- Transfers the pull of a rubber track from the idler's axle to a tension bolt. 120 a year.
- Datum: the axle's centre. The axle is 20 mm in diameter and 101 mm long, and the track pulls it rearward.
- The idler's disc has a radius of 133 mm and turns between the yoke's sides.
- Sleeves on the axle end 41.5 mm either side of the middle; screws in the axle's ends draw the yoke against them.
- The frame's plates are 106 mm apart, and the yoke slides between them by 40 mm each way.
- An M20 bolt head, 30 mm across flats, pushes forward on the yoke's rear face, 165 mm behind the axle.
- Load: 15 kN when the track slips on the ground, 22.8 kN at the drive's rare peak.
- Mud, water and grit.
- The built-up idler should go in and out of the yoke without taking its bearings apart.

A U of flat bar wraps round the wheel and puts the bolt in line with the pull. I bend S235 bar, 80 × 10 mm, to 104 mm outside with an inside radius of 12. The back's inner face lies at 155 mm, 22 clear of the disc.

The axle's ends lie in 20.5 mm slots that open forward. The yoke slides over a finished idler, and the track pulls the axle into the slots' round ends, so the end screws don't carry the pull. The holes are drilled in line after bending, then milled open.

The back bends most. Taken as a plain beam of 94 mm under the bolt head, it sees 296 N m at 15 kN, or 222 MPa against a yield of 235. At the peak it sees 450 N m. Its surface yields, but the section forms a hinge only at 470. I accept that for a rare load, because the legs help too.

The part in CadQuery (millimetres):

```python
"""Idler yoke. The track pulls the axle's ends into the round ends of its two slots."""

import cadquery as cq

WIDE_BEND = 12                             # inside radius of bends in 8 and 10 mm steel

AXLE_Z = 178
IDLER = (-227, AXLE_Z)
FRAME_GAP = 104
YOKE_THICK = 10
YOKE_BACK, YOKE_END, YOKE_HEIGHT, YOKE_SLOT = -62, 25, 80, 20.5


def bent_yoke():
    half, back = FRAME_GAP / 2, YOKE_BACK - IDLER[0]
    length = back + YOKE_END
    outside = (
        cq.Workplane("XY", origin=(0, -YOKE_END, 0))
        .box(2 * half, length, YOKE_HEIGHT, centered=(True, False, True))
        .edges("|Z and >Y")
        .fillet(WIDE_BEND + YOKE_THICK)
    )
    inside = (
        cq.Workplane("XY", origin=(0, -YOKE_END, 0))
        .box(2 * (half - YOKE_THICK), length - YOKE_THICK, YOKE_HEIGHT, centered=(True, False, True))
        .edges("|Z and >Y")
        .fillet(WIDE_BEND)
    )
    return outside.cut(inside)


slots = (
    cq.Workplane("YZ")
    .moveTo(-YOKE_END, -YOKE_SLOT / 2)
    .lineTo(0, -YOKE_SLOT / 2)
    .threePointArc((YOKE_SLOT / 2, 0), (0, YOKE_SLOT / 2))
    .lineTo(-YOKE_END, YOKE_SLOT / 2)
    .close()
    .extrude(FRAME_GAP / 2, both=True)
)

result = bent_yoke().cut(slots)
```
